We need the main base block of a 17 kg wooden hall console, 120 a year. It stands on uneven floors, against a wall. Heights are from the floor; other sizes are from the pedestal's vertical axis, 42 mm off the wall.

- Pedestal board: sits at height 202, 92 mm along the wall by 32. Its square-cornered tenon, 69.8 x 19.8 and 55 long, points down on the axis.
- Rib: 44 wide, in front of the board, with a 10 x 40 dowel 28 mm forward, half in each piece.
- Front foot: butts against a vertical plane 42 mm forward, 84 wide and up to height 202. Two level, round-ended tenons, 59.8 wide, 19.8 high and 50 long, are centred at heights 35 and 115.

The front foot puts 26 Nm on its joint, and the pedestal brings 25 Nm sideways. Stay within 600 mm along the wall, under the top. The look is deco, stepped and curved.

The block has to hold three joints and stand on its ends only. I make it from one solid oak piece, 440 x 202 x 84 mm, with the grain along the wall, so the front tenons' level cheeks glue to long grain.

The sole is hollowed by 2 mm between two 50 mm toes, so bumps in the middle don't make it rock. Each end falls through a cove, a round knee, a ledge and a hollow. The steps are open from above, so a router standing over the upright block leaves their corners sharp.

The pedestal's mortise is 56 mm deep, with relieved corners, because a round cutter can't make room for a square tenon. The front slots are 51 mm deep and leave 33 mm of wood behind them. The upper slot passes 21 mm below the pedestal's mortise. The front and back edges above the sole are rounded to 4 mm, except the cap's front edge, which stays square where the front foot meets it.

The part in CadQuery (millimetres):

```python
"""Cross foot."""

import cadquery as cq

END_GAP = 1  # under the tenons and the dowel
FOOT_L, FOOT_H, FOOT_T = 220, 202, 84
TOE_H, HOLLOW_R = 50, 66
LEDGE_L, LEDGE_H = 158, 116
KNEE_L, KNEE_H, KNEE_R = 138, 180, 52
CAP_L, COVE_R = 70, 9
LIP_R, FOOT_EDGE_R = 5, 4
SOLE_RELIEF, PAD_L, RELIEF_RUN = 2, 50, 20  # the sole is hollow, so that only its two toes stand
TENON_W, TENON_T, TENON_L = 70, 20, 55  # the board's tenon
RELIEF_R, RELIEF_IN = 6, 4  # cutter reliefs at the mortise's corners
FOOT_TENON_W, FOOT_TENON_T, FOOT_TENON_L = 60, 20, 50  # twin tenons, their cheeks along the cross foot's grain
FOOT_TENONS_Z = (35, 115)
DOWEL_D = 10
DOWEL_L = 40
BASE_DOWEL_Y = -28  # from the pedestal's axis
DOWEL_DEPTH = DOWEL_L / 2 + END_GAP


def foot_profile():
    """Relieved sole, toe, hollow, ledge, knee and coved cap, on one side of the pedestal's axis."""
    return (
        cq.Workplane("XZ", origin=(0, FOOT_T / 2, 0))
        .moveTo(0, SOLE_RELIEF)
        .lineTo(FOOT_L - PAD_L - RELIEF_RUN, SOLE_RELIEF)
        .tangentArcPoint((FOOT_L - PAD_L, 0), relative=False)
        .lineTo(FOOT_L, 0)
        .lineTo(FOOT_L, TOE_H)
        .radiusArc((LEDGE_L, LEDGE_H), HOLLOW_R)
        .lineTo(KNEE_L, LEDGE_H)
        .lineTo(KNEE_L, KNEE_H - KNEE_R)
        .radiusArc((KNEE_L - KNEE_R, KNEE_H), -KNEE_R)
        .lineTo(CAP_L, KNEE_H)
        .lineTo(CAP_L, FOOT_H - COVE_R)
        .radiusArc((CAP_L - COVE_R, FOOT_H), COVE_R)
        .lineTo(0, FOOT_H)
        .close()
    )


def board_mortise():
    """Mortise for the board's square tenon, with relieved corners."""
    return (
        cq.Sketch()
        .rect(TENON_W, TENON_T)
        .rarray(TENON_W - 2 * RELIEF_IN, TENON_T - 2 * RELIEF_IN, 2, 2)
        .circle(RELIEF_R)
        .reset()
        .clean()
    )


half = foot_profile().extrude(FOOT_T)
lips = [(FOOT_L, TOE_H), (LEDGE_L, LEDGE_H), (CAP_L, FOOT_H - COVE_R), (CAP_L - COVE_R, FOOT_H)]
lip_edges = [
    half.edges("|Y").edges(cq.selectors.NearestToPointSelector((x, 0, z))).val() for x, z in lips
]
half = half.newObject(lip_edges).fillet(LIP_R)

foot = (
    half.mirror("YZ", union=True)
    .faces("<Y or >Y")
    .edges()
    .filter(lambda e: e.Center().z > SOLE_RELIEF + 1)
    .fillet(FOOT_EDGE_R)
)

# the cap's edge stays square where the front foot meets it
foot = foot.union(
    cq.Workplane("XY", origin=(0, -FOOT_T / 2, FOOT_H - FOOT_EDGE_R))
    .box(FOOT_T, FOOT_EDGE_R, FOOT_EDGE_R, centered=(True, False, False))
)

foot = foot.cut(
    cq.Workplane("XY", origin=(0, 0, FOOT_H))
    .placeSketch(board_mortise())
    .extrude(-TENON_L - END_GAP)
)
foot = foot.cut(
    cq.Workplane("XZ", origin=(0, -FOOT_T / 2, 0))
    .pushPoints([(0, z) for z in FOOT_TENONS_Z])
    .slot2D(FOOT_TENON_W, FOOT_TENON_T)
    .extrude(-FOOT_TENON_L - END_GAP)
)
foot = foot.cut(
    cq.Workplane("XY", origin=(0, BASE_DOWEL_Y, FOOT_H))
    .circle(DOWEL_D / 2)
    .extrude(-DOWEL_DEPTH)
)

result = foot
```
